Three balls of 140 mm and 0.25 kg each are swept round a fixed bowl until they drop through a hole. Your part is the bowl's floor.

Everything is measured from the bowl's axis, with the hole toward the front. The wall is a hoop, 422 mm inside. The sweeper's 50 mm hub turns in the middle, level with the floor's top, and its vanes pass 3 mm above the floor. The drop tube, of PA12 nylon and 171 mm outside, comes up through the floor 120 mm to the front.

The sweeper's drive hangs below on four M4 screws at 37 mm radius, at 65, 145, 215 and 295 degrees from the front. Two support ribs run below, 150 mm to either side, each with M4 screws 90 mm ahead of the axis and 115 mm behind it. Two floors a year.

The floor is a flat disc with holes, so I rout it from 4 mm ABS sheet. A laser would melt the edges and give off hydrogen cyanide. ABS can be solvent-cemented to a wall of the same plastic, and two a year justify no mould.

The disc is 421.9 mm across, 0.1 mm under the hoop. The middle hole is 52 mm, which leaves the turning hub 1 mm all round. The drop hole is 171.2 mm, a close fit on the tube for gluing. That joint takes epoxy on roughened faces, as solvent cement doesn't bond nylon. The hole leaves a web of only 5.3 mm at the rim and 8.4 mm toward the hub. Those narrow places rely on the wall and the drop tube being bonded in.

Balls roll over the whole surface and the vanes pass 3 mm above it, so no screw head may stand up. All eight holes are 4.5 mm, countersunk to 9 mm from the top, which takes an M4 countersunk head flush in the 4 mm sheet.

CAD program (OpenSCAD, mm):

```openscad
// Bowl floor.

$fn = 360;

SIDES = [-1, 1];
CLEAR_4 = 4.5;
BOWL_D = 428;
BOWL_WALL = 3;
FLOOR_T = 4;
FLOOR_R = BOWL_D / 2 - BOWL_WALL;
DROP_AT = 120;
DROP_D = 166;
OUTLET_WALL = 2.5;
DISC_D = 50;
MOUNT_BOLT = 37;
ARM_Y = 150;
RIB_SCREWS = [-115, 90];

MOUNT_SCREWS = [for (a = [65, 145, 215, 295]) MOUNT_BOLT * [cos(a), sin(a)]];
FLOOR_SCREWS = concat(MOUNT_SCREWS, [for (s = SIDES, x = RIB_SCREWS) [x, s * ARM_Y]]);
COUNTERSINK = 9;

eps = 0.01;

// Through hole with a 90 degree countersink, its top face at z = 0
module countersunk_hole(d, head_d, depth) {
    sink = (head_d - d) / 2;
    translate([0, 0, -depth - eps])
        cylinder(d = d, h = depth + 2 * eps);
    translate([0, 0, -sink])
        cylinder(r1 = d / 2, r2 = head_d / 2 + eps, h = sink + eps);
}

module bowl_floor() {
    difference() {
        linear_extrude(FLOOR_T)
            difference() {
                circle(FLOOR_R - 0.05);
                circle(DISC_D / 2 + 1);
                translate([DROP_AT, 0])
                    circle(DROP_D / 2 + OUTLET_WALL + 0.1);
            }
        for (p = FLOOR_SCREWS)
            translate([p.x, p.y, FLOOR_T])
                countersunk_hole(CLEAR_4, COUNTERSINK, FLOOR_T);
    }
}

bowl_floor();
```
